Four of these legs stand at the corners of a six-legged walking toy, which makes 6,000 a year. Each swings about 39° on an M3 screw fixed to the body. A coupler drives it through a second M3 screw, 38 mm above that pivot. With the leg upright, the floor is 48 mm below the pivot. The foot has to roll on the floor as the leg leans up to 38° outward. It normally carries about 1 N, but if a child holds it, the stalled motor pushes with about 9 N at the upper screw in mid-swing, and with about 34 N near either end of the swing, where the motor's crank is 15° from being in line with the coupler. Between the spacers on its inner side and the nut outside there is 3.2 mm of room along the pivot. The toy runs on dry desks and hard floors, and the legs should be brightly coloured.

The leg is a two-hole lever, and flat stock fits the 3.2 mm layer it swings in. I laser cut it from 3 mm MDF with red faces, which arrive coloured.

The bar is 96 mm long and 15.5 mm wide: 48 mm from pivot to sole, 38 mm up to the coupler's screw and 10 mm of board beyond it. Both holes are 3.3 mm. The lower one turns directly on its M3 screw, while the upper one holds the coupler's screw, which a nut clamps to the leg. Movement is slow and the load small, so the pivot needs no bush, though its hole will wear in time.

The worst section is across the pivot hole. With 34 N at 38 mm, the stress is 1,292 N mm / 119 mm³ = 11 MPa, about half of the 23 MPa or more that thin MDF takes in bending. With crank and coupler still closer to being in line the push would climb on, and at 7° its 72 N would reach those 23 MPa. But from 15° the upper screw has only 12.5 mm × (1 − cos 15°) = 0.4 mm left to go. The leg bends about that far under 34 N, and the child's fingers give as well, so the crank gets past instead. The ends are arcs of 8 mm radius, so the foot rolls as the leg leans and doesn't stand on a corner. The bare board foot can slip on a smooth desk.

The part in build123d (millimetres):

```python
"""End leg. The pivot is the origin; the top joint lies along +x."""

import math
from build123d import *

BOARD = 3
RUN_HOLE = 3.3
LEG_WIDTH, LEG_ARM, LEG_TOP, LEG_FOOT = 15.5, 38, 10, 48
FOOT_RADIUS = 8


def strip(start, end, width, radius):
    """A bar along x from start to end, each end closed by an arc."""
    rise = radius - math.sqrt(radius**2 - width**2 / 4)
    with BuildSketch(mode=Mode.PRIVATE) as bar:
        with BuildLine():
            nose = ThreePointArc((end - rise, -width / 2), (end, 0), (end - rise, width / 2))
            tail = ThreePointArc((start + rise, width / 2), (start, 0), (start + rise, -width / 2))
            Line(nose @ 1, tail @ 0)
            Line(tail @ 1, nose @ 0)
        make_face()
    return bar.sketch


with BuildPart() as leg:
    with BuildSketch():
        add(strip(-LEG_FOOT, LEG_ARM + LEG_TOP, LEG_WIDTH, FOOT_RADIUS))
        with Locations((0, 0), (LEG_ARM, 0)):
            Circle(RUN_HOLE / 2, mode=Mode.SUBTRACT)
    extrude(amount=BOARD)

result = leg.part
```
